Grippers of many kinds bolt to this part, the last one in a palletizer's arm. It turns with the wrist's reducer. Heights are from the gripper's face.

- Gripper side: ISO 9409-1, six M10 on 125 mm, 80 H7 recess 8 mm deep, one 10 mm pin on the same circle.
- Reducer side: an output face 96 mm across at height 35, with six M8 threads on 64 mm and a 6 mm pin on that circle. Screws are 25 mm long, threads 14 mm deep. The reducer's fixed case, 118 mm across, starts at height 39.
- A fixed housing surrounds it from height 3, with a recess 164 mm across and 38 deep.
- An air fitting and a signal socket, both M16 × 1.5, are fed from a 22 mm hollow shaft on the axis, which widens to 48 mm at the output face.
- A 6 mm setting pin enters from the side at height 9 to find zero.
- Load: 100 kg and 178 Nm.

Everything that must run true here is round, so it is turned from C45 bar from both sides, then drilled, tapped and reamed.

The disc is 160 mm across and turns in the housing's recess with 2 mm all round. Dust can pass this gap, but it opens downward, and the reducer is sealed. At 15 mm thick it gives each M10 a thread of one and a half diameters. A 108 mm hub rises to the reducer and centres on its 96 mm face with a rim 2 mm high.

A pocket of 78 mm, 21 mm deep, sinks the screw heads, the air fitting and the socket below the gripper's face. The web above it is 14 mm, so the 25 mm screws reach 11 mm into the reducer. At 178 Nm each carries under 1 kN sideways. The outlets sit 13 mm either side of the axis, close to the hollow shaft. Fitting and socket end at height 3, which is 5 mm inside the 80 mm recess, so a gripper with a solid spigot would crush them. Each gripper needs a 50 mm hole through its spigot, which also lets the hose and the plug through.

The zero hole is drilled into the rim at 60°, between two gripper threads.

The part in CadQuery (millimetres):

```python
"""Tool flange."""

from math import cos, radians, sin, tan
import cadquery as cq

CLEAR = {3: 3.4, 4: 4.5, 5: 5.5, 6: 6.6, 8: 9, 10: 11, 12: 13.5, 14: 15.5}
LEAD_IN = 0.5
MASTER_PIN = 6  # a pin of this size, pushed through two reamed holes, finds the zero of elbow and wrist
AIR_D = 16
WRIST_Z = 704
CYCLO_SEAT = 58
CYCLO_OUT_D = 96
CYCLO_OUT_CIRCLE = 64
CYCLO_OUT_SCREWS = 6
CYCLO_DROP = 26
CYCLO_Z = WRIST_Z + CYCLO_SEAT
TOOL_D, TOOL_T, TOOL_CIRCLE, TOOL_PILOT, TOOL_DOWEL = 160, 15, 125, (80, 8), 10  # ISO 9409-1-125-6-M10
TOOL_HUB, TOOL_H, TOOL_POCKET, TOOL_OUTLET_Y, FLANGE_DOWEL = 108, 35, (78, 21), 13, (6, 16)
TOOL_Z = CYCLO_Z - CYCLO_DROP - TOOL_H
MASTER_ANGLE, MASTER_Z, MASTER_DEPTH = 60, 710, 10


def polar(r, angle):
    return r * cos(radians(angle)), r * sin(radians(angle))


def circle(d, count, start=0):
    return [polar(d / 2, start + 360 * k / count) for k in range(count)]


def reamed_hole(d, depth):
    """The cutter of a blind hole for a pin, inward along x from the origin, with its drill's point."""
    return (
        cq.Workplane("XY")
        .polyline([(0, 0), (0, d / 2), (-depth, d / 2), (-depth - d / 2 / tan(radians(59)), 0)])
        .close()
        .revolve(360, (0, 0), (1, 0))
    )


TOOL_ABOVE = [(CYCLO_OUT_D / 2 + LEAD_IN, TOOL_H + 2), (CYCLO_OUT_D / 2, TOOL_H + 2 - LEAD_IN), (CYCLO_OUT_D / 2, TOOL_H)]
TOOL_BELOW = [(TOOL_PILOT[0] / 2 + LEAD_IN, 0), (TOOL_PILOT[0] / 2, LEAD_IN), (TOOL_PILOT[0] / 2, TOOL_PILOT[1]), (TOOL_POCKET[0] / 2, TOOL_PILOT[1]),
              (TOOL_POCKET[0] / 2, TOOL_POCKET[1])]
TOOL_OUTSIDE = [(TOOL_HUB / 2 - LEAD_IN, TOOL_H + 2), (TOOL_HUB / 2, TOOL_H + 2 - LEAD_IN), (TOOL_HUB / 2, TOOL_T), (TOOL_D / 2, TOOL_T)]
TOOL_SCREWS, GRIPPER_SCREWS = circle(CYCLO_OUT_CIRCLE, CYCLO_OUT_SCREWS), circle(TOOL_CIRCLE, 6, 30)
TOOL_PIN, TOOL_OUTLETS = polar(CYCLO_OUT_CIRCLE / 2, 180 / CYCLO_OUT_SCREWS), [(0, s * TOOL_OUTLET_Y) for s in (-1, 1)]

master_hole = (
    reamed_hole(MASTER_PIN, MASTER_DEPTH)
    .translate((TOOL_D / 2, 0, MASTER_Z - TOOL_Z))
    .rotate((0, 0, 0), (0, 0, 1), MASTER_ANGLE)
)

flange = (
    cq.Workplane("XZ")
    .polyline([*TOOL_ABOVE, (0, TOOL_H), (0, TOOL_POCKET[1]), *TOOL_BELOW[::-1], (TOOL_D / 2, 0), *TOOL_OUTSIDE[::-1]])
    .close()
    .revolve(360, (0, 0), (0, 1))
    .copyWorkplane(cq.Workplane("XY", origin=(0, 0, TOOL_H + 2)))
    .pushPoints(TOOL_SCREWS)
    .hole(CLEAR[8])
    .pushPoints([TOOL_PIN])
    .hole(FLANGE_DOWEL[0])
    .pushPoints(TOOL_OUTLETS)  # M16 x 1.5: the gripper's air and signals turn with it
    .hole(AIR_D)
    .pushPoints(GRIPPER_SCREWS)
    .hole(10)
    .pushPoints([(TOOL_CIRCLE / 2, 0)])
    .hole(TOOL_DOWEL)
    .cut(master_hole)
)

result = flange
```
